- Covers the upright motor on top of a hanging picking robot and keeps crumbs and fingers out. It is in plain view.
- Datum: motor axis and the top of the flange it stands on.
- Flange: 132 mm across, four M4 threads on a 116 mm circle at 45° to the plug side. Other screw heads are sunk.
- Motor and gearbox: 60 mm square, 80 mm across the corners, up to 164 mm high.
- Plugs on one side reach 49 mm from the axis, 18 mm to either side, up to 164 mm high. Their two 5.5 mm leads run down to the flange 51 mm out, 10 mm to either side.
- A 1.5 mm foam gasket lies underneath and wants a 1 mm gap.
- Ceiling at 242 mm.
- 200 a year, dry hall.

The housing is in plain view, so it should be smooth all round but for one fine seam, with a rib, a foot and bosses. That means two mouldings, in ABS with 3 mm walls. The moulds are dear for 200 a year; I accept them for the look and the close fit on the gasket.

The body is a cone, 100 mm across at the foot and 93 at the top. That gives about 1° of draft, and the seam leans as much, so each piece leaves its mould in one straight pull. Inside, the motor's corners have room all round.

A cone wide enough for the plugs would be needlessly fat, so a rib on one side takes them and their leads. It reaches 61 mm at the foot and 57 at the top, and clears the upper plug by about 5.5 mm in front and 3 mm at the sides.

The housing is 193 mm high. Its foot is 132 mm across, and under each screw a 1 mm boss rests on the flange and sets the gasket's squeeze.

In one piece, the housing couldn't come off while the robot hangs in place: it would have to rise 164 mm to clear the motor, and the ceiling leaves it 48. So the back of the wall is a panel of its own, 172 mm high, and the front carries the rib and the whole top. Each has two of the four screws. The front laps 4 mm over the panel's edges, which keeps crumbs out and holds the panel's top.

To reach the motor and its plugs, take out the front's two screws, lift the front 10 mm and draw it off towards the plug side. Its rim then passes 19 mm above the motor, and its top 38 mm below the ceiling. The panel comes off the other way, once its own two screws are out.

The model, in CadQuery, gives the front as its result and the back panel as panel.part:

```python
"""Top housing: result is its front, panel its back panel. Z = 0 is the underside of its foot, 1 mm above the flange; the plugs are towards +X."""

import cadquery as cq

CLEAR = {3: 3.4, 4: 4.5, 5: 5.5, 6: 6.6, 8: 9, 10: 11}
ADAPTOR_FLANGE_D = 132
WALL = 3
FOOT_FILLET = 1
BOSS_D = 6.8
GASKET_GAP = 1
HOUSING_H, HOUSING_FOOT_D, HOUSING_TOP_D, HOUSING_EDGE, HOUSING_PCD = 193, 100, 93, 6, 116
RIB_FOOT, RIB_TOP, RIB_CORNER, RIB_DROP = (61, 54), (57, 47), 10, 3  # reach and width
PANEL_H, SEAM_LEAN, SEAM_LAP, SEAM_GAP = 172, 3, 4, 0.2  # the lean gives the seam 1 degree of draft


def revolve_profile(profile):
    """Turns (radius, z) corners about Z."""
    return cq.Workplane("XZ").polyline(profile).close().revolve(360, (0, 0), (0, 1))


def rib_section(reach, width, by, z=0):
    return (
        cq.Sketch()
        .rect(reach - 2 * by, width - 2 * by)
        .vertices()
        .fillet(RIB_CORNER - by)
        .moved(cq.Location((reach / 2, 0, z)))
    )


def housing_body(by=0):
    """The top housing's cone and its cable rib, or the room inside them."""
    rib = (
        cq.Workplane("XY")
        .placeSketch(rib_section(*RIB_FOOT, by), rib_section(*RIB_TOP, by, HOUSING_H - RIB_DROP - by))
        .loft(ruled=True)
        .faces(">Z")
        .edges()
        .fillet(RIB_CORNER - 1 - by)
    )
    cone = (
        revolve_profile([(0, 0), (HOUSING_FOOT_D / 2 - by, 0), (HOUSING_TOP_D / 2 - by, HOUSING_H - by), (0, HOUSING_H - by)])
        .faces(">Z")
        .edges()
        .fillet(HOUSING_EDGE - by)
    )
    return cone.union(rib)


def housing_outside():
    inside_rim = ADAPTOR_FLANGE_D / 2 - 1
    return (
        cq.Workplane("XY")
        .circle(ADAPTOR_FLANGE_D / 2)
        .extrude(WALL)  # foot
        .union(housing_body())
        .edges(
            cq.selectors.BoxSelector(
                (-inside_rim, -inside_rim, WALL - 0.5), (inside_rim, inside_rim, WALL + 0.5), boundingbox=True
            )
        )
        .fillet(FOOT_FILLET)
    )


def housing_pins(d, height):
    """A cylinder up from the gasket at each of the housing's screws."""
    return (
        cq.Workplane("XY", origin=(0, 0, -GASKET_GAP))
        .polarArray(HOUSING_PCD / 2, 45, 360, 4)
        .circle(d / 2)
        .extrude(height)
    )


def seam_side(by):
    """All that lies behind the seam, seen from the side."""
    far = ADAPTOR_FLANGE_D
    return (
        cq.Workplane("XZ")
        .polyline([(-far, -WALL), (by, -WALL), (by - SEAM_LEAN, PANEL_H + by), (-far, PANEL_H + by)])
        .close()
        .extrude(far, both=True)
    )


def panel_share(gap=0):
    """The back panel's share of the housing, with the tongue that lies inside the front's edge."""
    by = WALL / 2 + SEAM_GAP - gap
    return (
        revolve_profile([(0, 0), (HOUSING_FOOT_D / 2 - by, 0), (HOUSING_TOP_D / 2 - by, HOUSING_H), (0, HOUSING_H)])
        .intersect(seam_side(SEAM_LAP + gap))
        .union(seam_side(gap))
    )


housing = (
    housing_outside()
    .cut(housing_body(WALL))
    .union(housing_pins(BOSS_D, GASKET_GAP))
    .cut(housing_pins(CLEAR[4], WALL + GASKET_GAP))
)

front = housing.cut(panel_share(SEAM_GAP))

panel = housing.intersect(panel_share())

result = front  # the panel is a moulding of its own
```
